Inside the nose of a drone's right wing, the two thin skins meet edge to edge on the chord plane and need something behind the seam to hold them in line. This piece does that from x 661, where another length ends, to x 1236. In mm, with x outward and y aft, the leading edge passes (661, -106), (850, -73), (970, -47), (1070, -18), (1140, 8), (1190, 36), (1220, 61) and (1236, 83). The trailing edge runs straight from (661, 135) to (1236, 150). The outer surface stands above and below the chord plane by 1.2 and 0.9 % of the chord at 0.4 % chord, 2.2 and 1.5 at 1.25 %, 4.7 and 2.5 at 5 %, 6.7 and 2.9 at 10 %, and 8.8 and 3 at 20 %, with 0.027 mm more on each side for every 1 % of the chord aft. The upper skin is 0.7 thick and the lower 0.9. The ribs behind can start wherever this piece ends. It must back the skins against knocks in handling, and 120 are needed a year.

Over 575 mm the leading edge sweeps back by about 190 mm, most steeply near the tip, while the section shrinks with the chord. A sawn strip would have to be bent and then shaped by hand. Powder-printed PA12 comes out with both changes in it, needs no tool for 120 a year, and is tough enough for a knocked edge.

The piece fills the nose to 4 mm behind the leading edge, measured square to it. About 3 mm of that is nylon and the rest is skin. Both skins lap on it above and below the seam, so it lines up their rims and gives each one a glued face.

The surfaces stand 0.15 mm inside the skins for the glue. It is solid, because so slim a section has nothing worth hollowing. The inner end starts 0.1 mm late, so the two lengths never push each other apart.

The model, in FreeCAD:

```python
"""Right outer stick. It is drawn for the left wing and mirrored at the end, so the finished piece lies at negative x, with -x outward."""

import math
import FreeCAD as App
import Part
from FreeCAD import Vector

BOND = 0.15  # glue line between a shell and what it is bonded to
SKIRT = 6  # each side of the wing is drawn on past the chord plane by a little more than this
SPAN = 2500
ROOT_X = 102
UPPER_WALL, LOWER_WALL, WING_EDGE = 0.7, 0.9, 0.8
ROOT_TRAIL_Y, TIP_TRAIL_Y = 121, 150
LEAD = [(60, -183), (250, -161), (400, -142), (550, -122), (700, -100), (850, -73), (970, -47), (1070, -18), (1140, 8),
        (1190, 36), (1220, 61), (1238, 87), (1247, 110), (SPAN / 2, 124)]  # x, y of the leading edge
FOIL_AT = (0, 0.4, 1.25, 2.5, 5, 10, 20, 30, 40, 50, 60, 70, 80, 90, 100)  # per cent of the chord
WING_UPPER = (0, 1.2, 2.2, 3.2, 4.7, 6.7, 8.8, 9.5, 9.3, 8.5, 7.1, 5.4, 3.6, 1.8, 0)
WING_LOWER = (0, 0.9, 1.5, 2, 2.5, 2.9, 3, 2.8, 2.4, 2, 1.6, 1.2, 0.8, 0.4, 0)
ROOT_RIB, ROOT_GAP = 6, 0.05
STICK, STICKS_X = 4, (ROOT_X + ROOT_GAP + ROOT_RIB, 661, 1236)  # it fills the nose so deep, behind the skins' seam, in two lengths


def between(rows, at):
    """The row at a place between the given ones, on curves that never overshoot them."""
    k = min(max(sum(r[0] <= at for r in rows) - 1, 0), len(rows) - 2)
    step = rows[k + 1][0] - rows[k][0]
    t, values = (at - rows[k][0]) / step, []
    for i in range(1, len(rows[0])):
        rates = [(b[i] - a[i]) / (b[0] - a[0]) for a, b in zip(rows, rows[1:])]
        pairs = (rates[max(k - 1, 0)], rates[k]), (rates[k], rates[min(k + 1, len(rates) - 1)])
        p, q = (2 * a * b / (a + b) if a * b > 0 else 0 for a, b in pairs)
        if not 0 <= t <= 1:
            values.append(rows[k][i] + rates[k] * step * t)
            continue
        values.append((1 + 2 * t) * (1 - t) ** 2 * rows[k][i] + t * t * (3 - 2 * t) * rows[k + 1][i] + step * t * (1 - t) * ((1 - t) * p - t * q))
    return values


def stations(rows, longest):
    """The rows' places, with more between them where they lie far apart."""
    places = [rows[0][0]]
    for a, b in zip(rows, rows[1:]):
        count = math.ceil((b[0] - a[0]) / longest)
        places += [a[0] + (b[0] - a[0]) * (i + 1) / count for i in range(count)]
    return places


def trail_y(x):
    return ROOT_TRAIL_Y + (TIP_TRAIL_Y - ROOT_TRAIL_Y) * (x - ROOT_X) / (SPAN / 2 - ROOT_X)


def foil(heights, lead, trail, edge, wall=0.0, lean=1.0):
    """(y, z) along one side of an aerofoil, so far inside its skin. Behind, it is a straight wedge."""
    chord, points = trail - lead, []
    for k, (at, height) in enumerate(zip(FOIL_AT, heights)):
        a, b = max(k - 1, 0), min(k + 1, len(FOIL_AT) - 1)
        slope = math.atan2(heights[b] - heights[a], FOIL_AT[b] - FOIL_AT[a]) if k else math.pi / 2
        points.append((lead + chord * at / 100 + wall * lean * math.sin(slope), chord * height / 100 + edge * min(at / 30, 1) - wall * math.cos(slope)))
    return points


def foil_curve(points):
    """The curve through an aerofoil's points in space, with a point of the skirt at either end."""
    steps = [-3.0, *(at + 3 * min(at, 10) ** 0.5 for at in FOIL_AT), 116.0]
    curve = Part.BSplineCurve()
    curve.interpolate(Points=points, Parameters=steps)
    return curve.toShape()


def skin_section(points, x, drop):
    """One side of an aerofoil as a closed section that runs on below the nose and behind the trailing edge."""
    (nose, _), (y0, z0), (y1, z1) = points[0], points[-2], points[-1]
    chord = y1 - nose
    past = chord * 0.065
    line = [Vector(x, nose - 0.001 * chord, -0.012 * chord), *(Vector(x, y, z) for y, z in points),
            Vector(x, y1 + past, z1 + past * (z1 - z0) / (y1 - y0))]
    foot = [Vector(x, line[-1].y + 1, -drop), Vector(x, line[0].y - 0.3, -drop)]
    return Part.Wire([foil_curve(line), *(Part.LineSegment(a, b).toShape() for a, b in zip([line[-1], *foot], [*foot, line[0]]))])


def lead_y(x):
    return between(LEAD, x)[0]


def sweep_at(x):
    return math.atan2(lead_y(x) - lead_y(x - 1), 1)


def wing_side(heights, wall):
    """The upper or lower side of the left wing, standing up from its chord plane."""
    sections = []
    for x in stations(LEAD, 100):
        points = foil(heights, lead_y(x), trail_y(x), WING_EDGE, wall, math.cos(sweep_at(x)))
        sections.append(skin_section(points, x - wall * math.sin(sweep_at(x)), SKIRT + 1 + wall))
    return Part.makeLoft(sections, True, False, False, 8)


def wing_room(upper, gap=0.0):
    return wing_side(WING_UPPER, UPPER_WALL + gap) if upper else wing_side(WING_LOWER, LOWER_WALL + gap)


def strip_between(lower, upper):
    front, back = Part.BSplineCurve(), Part.BSplineCurve()
    front.interpolate(lower)
    back.interpolate(upper)
    return Part.Face(Part.Wire([
        front.toShape(),
        Part.LineSegment(lower[-1], upper[-1]).toShape(),
        back.toShape(),
        Part.LineSegment(upper[0], lower[0]).toShape(),
    ]))


def stick_y(x):
    """The leading-edge stick's back."""
    return lead_y(x) + STICK / math.cos(sweep_at(x))


def nose_stick(k):
    """Both skins lap on it, and it holds their rims in line"""
    first, last = STICKS_X[k] + 0.1, STICKS_X[k + 1]
    places = [first, *(x for x in stations(LEAD, 25) if first + 5 < x < last - 5), last]
    strip = strip_between([Vector(x, lead_y(x) - 8, 0) for x in places], [Vector(x, stick_y(x), 0) for x in places])
    block = strip.extrude(Vector(0, 0, 20))
    upper = block.common(wing_room(True, BOND))
    lower = block.common(wing_room(False, BOND)).mirror(Vector(0, 0, 0), Vector(0, 0, 1))
    return upper.fuse(lower).removeSplitter()


result = nose_stick(1).mirror(Vector(0, 0, 0), Vector(1, 0, 0))
Part.show(result)
```
